- One straight length of the port side of an inflatable boat's collar.
- Outside diameter 480 mm; 1,061 mm along its axis between the two seams.
- Aft seam plane: 3.4° from square. Forward seam plane: 4.3° from square, its short side inboard. The short side of the aft one is turned 38° from there towards the top.
- At each seam it butts against the next length; a tape inside laps 40 mm onto it.
- A metal seat is glued to its lower inboard side.
- Relief valves elsewhere limit the pressure to 0.3 bar. No valve sits in this length.
- Sun, salt, petrol splashes, chafing.
- Needed: ten a year.

Pressure settles the wall. At 0.3 bar the hoop tension is 0.03 × 240 = 7.2 N/mm, which is 6 MPa in a 1.2 mm sheet. Polyester cloth carries that, and a synthetic rubber coating makes it airtight and lets it be glued.

The sleeve is cut flat and closed round a mandrel. Unrolled, it is about 1.5 m wide, and the two mitres become shallow waves along its ends. Because the collar both turns inboard and begins to rise more steeply at the aft seam, those waves are out of step by 38°. That makes this panel handed: the starboard one is its mirror image, not the same piece turned round.

The ends butt without an overlap, since the inner tapes make the joint and the outside stays smooth. With no valve here, the panel has no hole.

The edges of the long seam that closes the tube only meet too, and glue on a 1.2 mm edge will not hold 7.2 N/mm. So an 80 mm tape of the same cloth is glued inside along that seam, from end to end and under the end tapes. The 40 mm of glue on each side carries 7.2 / 40 = 0.18 MPa. The seam lies 45° below the inboard level, where the metal seat shields it from sun and chafing.

The end tapes have to cross this tape. Their designer is asked to let each one step 1.2 mm inward over these 80 mm, and to have the corners of the step filled with glue, or air would creep along them to the butted ends.

CAD program (CadQuery, mm):

```python
"""Port waist sleeve. The finished panel has z forward from the middle of its aft seam, x inboard and y down."""

import math
import cadquery as cq

Z = cq.Vector(0, 0, 1)


def tan(degrees):
    return math.tan(math.radians(degrees))


TUBE_R = 240
FABRIC = 1.2
COLLAR_PLAN = [(805, -300), (805, 1400), (705, 2450), (505, 3250), (330, 3700), (185, 3950)]  # seams on the centre line
STERN_Z, WAIST_Z, SHEER = 762, 828, 6.4  # heights of the first two seams, and the rise ahead of them
NODES = [cq.Vector(x, y, WAIST_Z + (y - COLLAR_PLAN[1][1]) * tan(SHEER) if k else STERN_Z) for k, (x, y) in enumerate(COLLAR_PLAN)]
TAPE_WIDE = 80
SEAM_DROP = 45  # degrees from the inboard level down to the long seam, behind the metal seat


def heading(k):
    return (NODES[k + 1] - NODES[k]).normalized()


def seam(k):
    return cq.Workplane(cq.Plane(NODES[k], normal=heading(k - 1) + heading(k)))


def sleeve_at(k):
    """z along the sleeve from its aft seam, x toward the inside of the bend ahead."""
    inward = heading(k + 1) - heading(k) * heading(k).dot(heading(k + 1))
    return cq.Location(cq.Plane(NODES[k], inward, heading(k)))


def mitred(k, outside, bore):
    """A length of the collar between its two seams, in the sleeve's frame."""
    up = heading(k).cross(Z.cross(heading(k)))
    length = (NODES[k + 1] - NODES[k]).Length
    body = (
        cq.Workplane(cq.Plane(NODES[k], up, heading(k)))
        .workplane(offset=-TUBE_R)
        .circle(outside)
        .circle(bore)
        .extrude(length + 2 * TUBE_R)
        .cut(seam(k).rect(4 * TUBE_R, 4 * TUBE_R).extrude(-3 * TUBE_R))
        .cut(seam(k + 1).rect(4 * TUBE_R, 4 * TUBE_R).extrude(3 * TUBE_R))
    )
    return cq.Workplane(obj=body.val().moved(sleeve_at(k).inverse))


def sleeve(k):
    return mitred(k, TUBE_R, TUBE_R - FABRIC)


def closing_tape(k):
    """It laps the inside of a sleeve along its long seam, from end to end."""
    strip = (
        cq.Workplane("XY")
        .box(2 * TUBE_R, TAPE_WIDE, 3000, centered=(False, True, True))
        .rotate((0, 0, 0), (0, 0, 1), -SEAM_DROP)
    )
    return mitred(k, TUBE_R - FABRIC / 2, TUBE_R - 2 * FABRIC).intersect(strip)  # reaches into the sleeve's wall, to make one solid


result = sleeve(1).mirror("XZ").union(closing_tape(1).mirror("XZ"))
```
